Swinging arms on a label applicator carry the rollers that grip the web or keep it taut. Each arm turns on one of these shafts, through up to 55°.

- Datum: outer face of the bearing housing, z outward.
- Housing: from z 0 to −56, with a bearing at each end; 15 mm bore, inner ring 20.4 mm outside.
- Arm: 10 mm thick, from z 14 to 24, with a 15.00 mm reamed hole. Shaft and arm must turn as one.
- The arm is fitted from outside; the shaft must be held against pulling out, from the inner end.
- Worst load: roller 32 N at z 85 and spring 63 N at z 31.5, taken in the same direction.
- Paper dust, no lubrication on site.
- 120 a year.

With both loads added, the bending moment at the housing's face is 32 × 85 + 63 × 31.5 = 4700 N mm. On a 14.98 mm journal that is 14 MPa, so the bearing bore may set the size. I turn it from 303 bar.

The shoulder between housing and arm keeps the bar's 19.05 mm and needs no cut. It is smaller than the inner ring, so it stays off the seal, and it sets the arm at z 14. The arm's seat is 15.04 mm over 10 mm: a 0.04 mm press fit that needs no key.

At the inner end a 14.3 mm groove takes a standard 15 mm circlip. It sits 0.3 mm beyond the housing, which leaves a gap so that the bearings are not squeezed. Three millimetres of shaft remain past the housing-side edge of the groove.

CAD program (CadQuery, mm):

```python
"""Pivot shaft."""

import cadquery as cq

LEAD = 0.5  # lead-in chamfer of the inner end
SHAFT_D = 15
CLIP_GROOVE = 14.3
CLIP_SLOT = 1.1
SWING_X = 210
SWING_T = 10
PIVOT_SEAT = 15
CARTRIDGE_X = 186
CARTRIDGE_L = 56


def stepped(steps, start=0):
    """Half the section of a turned piece, from its diameters and their lengths."""
    points, z = [(0, start)], start
    for d, length in steps:
        points += [(d / 2, z), (d / 2, z + length)]
        z += length
    return cq.Workplane("XZ").polyline([*points, (0, z)]).close()


SHAFT_PLAY = 0.02
JOURNAL_D = SHAFT_D - SHAFT_PLAY
PIVOT_END, PIVOT_FLOAT, PIVOT_BAR, PIVOT_PRESS = 3, 0.3, 19.05, 0.04
PIVOT_CLIP = -CARTRIDGE_L - PIVOT_FLOAT
PIVOT_STEPS = [
    (JOURNAL_D, PIVOT_END - CLIP_SLOT),
    (CLIP_GROOVE, CLIP_SLOT),
    (JOURNAL_D, -PIVOT_CLIP),
    (PIVOT_BAR, SWING_X - SWING_T - CARTRIDGE_X),
    (PIVOT_SEAT + PIVOT_PRESS, SWING_T),
]
start = PIVOT_CLIP - PIVOT_END

shaft = (
    stepped(PIVOT_STEPS, start)
    .revolve(360, (0, 0, 0), (0, 1, 0))
    .faces("<Z").edges().chamfer(LEAD)
    .faces(">Z").edges().chamfer(1)
)

result = shaft
```
